- Carries the foot of a swivelling hose boom across an opening in the deck of a washing robot. The track drives are lowered through that opening, so this part must come off.
- Datum: the boom post's axis, on the deck's top face; x across the robot, y to the rear.
- The opening runs from x = -128 to 128, and past the post in y from -45 to 55.
- M5 threads in the deck: x = ±139, at y = -30, 6 and 42.
- The post's tube, 44 mm across, passes down through the part.
- M5 screws from above must find threads at (±23, ±23) for the post, and at (±120, 25) for the cover.
- Load: 50 N at the boom's tip, 785 mm out, in any direction round the post, so 39 N m.
- Tilt matters, as the boom swings close over other parts: 300 mm out, it passes 11 mm above a water fitting on the raised rear brush head.
- Damp air, 0 to 50 °C. 300 a year.

The part has to span 256 mm and resist tilting, and everything on it lies in one plane. A flat plate does that: laser-cut 5052-H32, 296 x 94 x 6.35 mm, with 20 mm resting on the deck at each end.

With the boom to one side, the post's four screws put the 39 N m in as a couple at x = ±23. The reaction at the deck screws is 39,200 / 278 = 141 N, which bends the plate with 141 x 116 = 16.4 N m at the post screws. There two 6.4 mm holes leave 81 mm of width, so the stress is about 30 MPa, far below yield.

Stiffness sets the thickness. With the boom to one side, bending tilts its tip by at most about 5 mm at full load. With the boom to the front or rear the plate twists instead, which is worse. Each half takes 19.6 N m over the 116 mm from post screws to deck screws. With a shear modulus of 26,000 MPa and a torsion constant of 7,700 mm^4, the post leans by 19,600 x 116 / (26,000 x 7,700) = 0.0114 rad, and the tip moves by about 9 mm. At 300 mm out that takes 3.4 mm of the 11 mm gap, so the boom still clears. A 4.76 mm plate would tilt 2.4 times as far, and leave only about 3 mm there.

The centre hole is 44.6 mm, 0.3 mm clear round the tube. Six 6.4 mm holes take press-in M5 nuts from below, since the screws come from above. Six 5.5 mm holes fix the plate to the deck.

CAD program (CadQuery, mm):

```python
"""Boom bridge. The boom post's axis stands at x = 0, y = 215; z = 0 is the deck's top face."""

import cadquery as cq

SIDES = (-1, 1)
CLEAR = {3: 3.4, 4: 4.5, 5: 5.5, 6: 6.6, 8: 9}
CLINCH_HOLE = 6.4
DECK_R = 5
BRIDGE_Y, BRIDGE_L, BRIDGE_W, BRIDGE_T = 221, 296, 94, 6.35
BRIDGE_SCREWS = [(s * 139, BRIDGE_Y + k * 36) for s in SIDES for k in (-1, 0, 1)]
BOOM_Y, POST_PITCH = 215, 46
POST_SCREWS = [(i * POST_PITCH / 2, j * POST_PITCH / 2) for i in SIDES for j in SIDES]
COVER_SCREWS = [(s * 120, y) for y in (-64, 240) for s in SIDES]
POST_SPACERS = [(x, BOOM_Y + y) for x, y in POST_SCREWS]
BRIDGE_SPACERS = COVER_SCREWS[2:] + POST_SPACERS
POST_LEG = 44


def circles(places, d):
    """Round cutters through the bridge's thickness."""
    return cq.Workplane("XY").pushPoints(places).circle(d / 2).extrude(BRIDGE_T)


bridge = (
    cq.Workplane("XY")
    .center(0, BRIDGE_Y)
    .rect(BRIDGE_L, BRIDGE_W)
    .extrude(BRIDGE_T)
    .edges("|Z")
    .fillet(DECK_R)
    .cut(circles([(0, BOOM_Y)], POST_LEG + 0.6))
    .cut(circles(BRIDGE_SPACERS, CLINCH_HOLE))
    .cut(circles(BRIDGE_SCREWS, CLEAR[5]))
)

result = bridge
```
